Shape the padding for a courier's solo seat. Riders weigh up to 100 kg and sit on it all day.

Datum: the rear edge and underside of the seat's plastic base.
- The base is 3 mm thick, 276 mm long and up to 236 mm wide. Seven ribs, 260 mm long and 22 mm apart, rise to 12 mm. Four 14 mm bosses rise to 14 mm, 70 and 229 mm ahead, 66 mm each side of the middle.
- A 1 mm vinyl cover is stretched over the padding.
- The tank's rear face stands 299 mm ahead up to a height of 50 mm and leans forward to 338 mm at a height of 145 mm.
- A rack tube stands 50 mm behind.
- The rear mudguard passes 2 mm under the middle of the rear edge and rises behind it, to 8 mm above the datum 28 mm back.

Sweat and some rain get through the seams. 2,000 a year.

Comfort over a whole shift asks for depth. Where the rider sits, the foam is about 115 mm thick over the base and still about 105 mm over the ribs, so a heavy rider doesn't feel them. It is about 260 mm wide there and narrows towards the tank, to let the legs down. The rear rises some 37 mm above the sitting place, which keeps the rider off the rack tube.

The front leans forward with the tank's rear face, so the gap stays narrow without touching. Underneath, slots and tapered pockets take the ribs and bosses and locate the foam while it is glued. A shallow arch at the rear clears the mudguard.

It is flexible foam, about 55 g a litre, made in a shut mould. The nose leans out by about 23 mm, but foam this soft is pulled past that by hand, so a plain two-part mould does. Soft edges at the sides and rear let the vinyl stretch over without creases. At the front, a flat end would meet the top in a sharp edge of about 85°, where the vinyl would crease and wear, so the nose is rounded to about 10 mm over the top and down both sides. The cover's designer is asked for the same round.

The part in CadQuery (millimetres):

```python
"""Seat foam. x runs forward, with the base's rear edge at x = 120; z runs up from the base's underside.
The heights in SEAT are above the road, where the underside is at SEAT_Z."""

from math import copysign, cos, radians, sin, tan
import cadquery as cq

SIDES = (-1, 1)
Y = cq.Vector(0, 1, 0)

THIN = 3
PLATE = 4
RAIL_D = 25
TOP_TIE = (440, 640)
SEAT_STRAPS = (190, 349)
SEAT_SCREW_Y = 66
SEAT_Z = TOP_TIE[1] + RAIL_D / 2 + PLATE
SEAT = [(92, 96, 100, 772, 796), (104, 108, 122, 764, 812), (150, 156, 134, 742, 800), (220, 232, 135, 723, 781),
        (290, 308, 130, 720, 775), (350, 375, 118, 738, 777), (408, 434, 98, 765, 788)]
# Rows of the rounded nose, as in SEAT; the rear ones stand clear of the foam, so that only its front edges are cut
NOSE = [(388, 413.9, 107.3, 760.7, 787.5), (393, 418.86, 104.5, 762.2, 787.3), (397.5, 423.32, 101.9, 763.3, 787.1),
        (401, 426.6, 99.7, 763.6, 786), (403.6, 428.85, 97.6, 763.3, 784.2), (405.6, 430.26, 94.6, 762.1, 781.2),
        (406.5, 430.35, 90.5, 760, 777.1)]
VINYL, SEAT_BASE = 1, [(120, -105), (290, -118), (396, -88), (396, 88), (290, 118), (120, 105)]
SEAT_ARCH = cq.Plane(
    origin=(SEAT_BASE[0][0], 0, 0),
    xDir=(cos(radians(20)), 0, -sin(radians(20))),
    normal=(-sin(radians(20)), 0, -cos(radians(20))),
)  # clears the rear mudguard
SEAT_SCREWS = [(x, side * SEAT_SCREW_Y) for x in SEAT_STRAPS for side in SIDES]


def arch(start, end, rise, fullness=3.2, lean=0.04):
    """A full, rounded arch from start to end; its flanks lean in a little for draft."""
    middle, half = (start + end) / 2, (start - end) / 2
    turns = [radians(a) for a in (12, 35, 62, 90, 118, 145, 168)]
    points = [
        middle + half * (copysign(abs(cos(t)) ** (2 / fullness), cos(t)) * 0.98) + rise * sin(t) ** (2 / fullness)
        for t in turns
    ]
    lean = half.normalized() * lean
    tangents = [(rise.normalized() * way - lean) * (rise.Length * 0.38) for way in (1, -1)]
    return cq.Edge.makeSpline([start, *points, end], tangents=tangents, parameters=list(range(9)), scale=False)


def seat_form(inset=0, below=0, rows=SEAT):
    """Straight flanks up to the seam, and a crowned top."""
    sections = []
    for k, (foot, top, half, seam, crown) in enumerate(rows):
        shift = inset * ((k == 0) - (k == len(rows) - 1))
        base, lean = cq.Vector(foot + shift, 0, 0), cq.Vector((top - foot) / (crown - SEAT_Z), 0, 1)
        low = [base - lean * below + Y * (side * (half - inset)) for side in SIDES]
        high = [base + lean * (seam - SEAT_Z) + Y * (side * (half - inset - 5)) for side in SIDES]
        sections.append(cq.Wire.assembleEdges([
            arch(*high, lean * (crown - seam - inset), 2.3, 0.85),
            cq.Edge.makeLine(high[1], low[1]),
            cq.Edge.makeLine(low[1], low[0]),
            cq.Edge.makeLine(low[0], high[0]),
        ]))
    return cq.Workplane(obj=cq.Solid.makeLoft(sections))


def nose_cut():
    """What lies round and ahead of the rounded nose; its rear face is parallel to the seat's front."""
    lean = radians(11.2)
    front = cq.Plane(origin=(390, 0, 0), xDir=(0, 1, 0), normal=(cos(lean), 0, -sin(lean)))
    return cq.Workplane(front).rect(300, 400).extrude(60).cut(seat_form(below=5, rows=NOSE))


def seat_arch():
    return cq.Workplane(SEAT_ARCH).rect(80, 96).extrude(20, taper=-5)


underside = cq.Workplane(origin=(250, 0, THIN - 10)).box(500, 400, 10, centered=(True, True, False))
screw_boss = cq.Solid.makeCone(9, 9 - 18 * tan(radians(5)), 18)
screws = cq.Workplane().pushPoints(SEAT_SCREWS).eachpoint(lambda place: screw_boss.moved(place))
ribs = cq.Workplane(origin=(252, 0, 0)).rarray(1, SEAT_SCREW_Y / 3, 1, 7).rect(266, 8).extrude(13, taper=5)

result = (
    seat_form(VINYL, 1)
    .cut(nose_cut())
    .cut(underside)
    .cut(screws)
    .cut(ribs)
    .cut(seat_arch())
)
```
